Two angular-contact bearings in a robot joint are preloaded by the distance between their inner rings, which varies from unit to unit with the parts. This piece fills the gap, nominally 2 mm, between the rear inner ring and a flat shoulder on the carrier's end plate. The seat it surrounds is 160.02 mm across. The shoulder reaches 176 mm, the inner ring's side face 174 mm, and the bearing's fixed outer ring begins at 187 mm. Three round notches in the shoulder's rim, 18 mm across, reach in to 162 mm and let a puller's claws behind this piece, to draw it off with the bearing. It only sees axial pressure and turns with the carrier. 3,000 a year are needed, each to its own measured thickness.

Only the thickness and the parallel faces matter here, so the piece is a plain flat ring. I cut it by laser from C45 sheet, which needs no die for a ring this large. Both faces are then ground to the thickness that the measured stack asks for, about 2 mm.

The 160.4 mm bore leaves 0.38 mm over the seat, so the ring drops on by hand and cannot hang up out of square. The outside is 174 mm. That covers the whole side face of the inner ring, stays within the shoulder except over the three notches, where the claws press it flat against the inner ring, and keeps 6.5 mm from the fixed outer ring. The bearing locates on the seat itself, so neither diameter has to be accurate and laser-cut edges are good enough.

CAD program (CadQuery, mm):

```python
"""Preload spacer."""

import cadquery as cq

SPACER_D, SPACER_BORE, SPACER_T = 174, 160.4, 2  # ground to set the preload

result = (
    cq.Workplane("XY")
    .circle(SPACER_D / 2)
    .circle(SPACER_BORE / 2)
    .extrude(SPACER_T)
)
```
